Needed: the conductor that collects current from the outer end of a transformer's foil winding and takes it up past the core clamp. 600 a year.

Datum: the winding's axis and the coil's foot; y points outward.
- The foil's end lies at y 171, from 10 to 690 mm up, and is welded on over that height. An insulating barrier begins at y 195.
- The coil's end ring, from 700 to 720 mm up, has an opening 90 mm wide.
- From 790 mm up, a clamp reaches out to y 183, and another conductor in front of it to y 201. Keep 18 mm from that conductor for a spacer.
- The next bar is brazed on with its inner face at y 231, from 845 to 925 mm up.
- Current 2887 A steady, 48 kA for 2 s. Hot oil.

One continuous bar avoids a second joint inside the coil, where nobody could reach it again. ETP copper carries the current with little loss and takes both the weld and the braze.

Flat bar 80 x 12 passes the end ring with 5 mm to spare on each side and lies between foil and barrier. It runs at 2887/960 = 3.0 A/mm². In a fault, 50 A/mm² for 2 s warms it by about 30 K.

The bar is straight to about 705 mm, so the weld has a flat face along the whole foil. Two 45° bends then move it out by 48 mm, and it is upright again at about 770 mm, below the clamp. Its faces there are at y 219 and 231, which leaves the spacer its 18 mm and meets the next bar flat. The bends have a 24 mm radius at mid-thickness, twice the bar's thickness. The top ends at 925, level with the lap.

The part in build123d (millimetres):

```python
"""Finish bar."""

from build123d import *

PACKETS = ((240, 70), (220, 118), (200, 150), (170, 182), (140, 206), (110, 224), (70, 240))  # strip width, stack over it
YOKE_H = PACKETS[0][0]
WINDOW_H = 760
CORE_Z = 135
CORE_MID = CORE_Z + YOKE_H + WINDOW_H / 2
COIL_H = 700
COIL_Z = CORE_MID - COIL_H / 2
LV_R0 = 132
LV_R1 = 165
DUCT = 6
LV_BUILD = LV_R1 - LV_R0 - DUCT
BAR_W, BAR_T, BAR_BEND, BAR_KNEE_Z, BAR_TOP = 80, 12, 24, 1120, 1330
FINISH_Y = 225
FINISH_COIL_Y = LV_R0 + LV_BUILD + 1.5 * BAR_T


def lead_bar_corners(y_coil, y_top):
    """A lead bar runs the coil's whole height, then steps out under the upper clamp at 45 degrees."""
    knee = BAR_KNEE_Z - COIL_Z
    return [(y_coil, 0), (y_coil, knee), (y_top, knee + y_top - y_coil), (y_top, BAR_TOP - COIL_Z)]


corners = lead_bar_corners(FINISH_COIL_Y, FINISH_Y)
radius = BAR_BEND
thickness = BAR_T
width = BAR_W

with BuildPart() as part:
    with BuildLine() as path:
        FilletPolyline(*[(0, y, z) for y, z in corners], radius=radius)
    start, after = (Vector(0, *c) for c in corners[:2])
    with BuildSketch(Plane(start, x_dir=(1, 0, 0), z_dir=after - start)):
        Rectangle(width, thickness)
    sweep(path=path.wire())

result = part.part
```
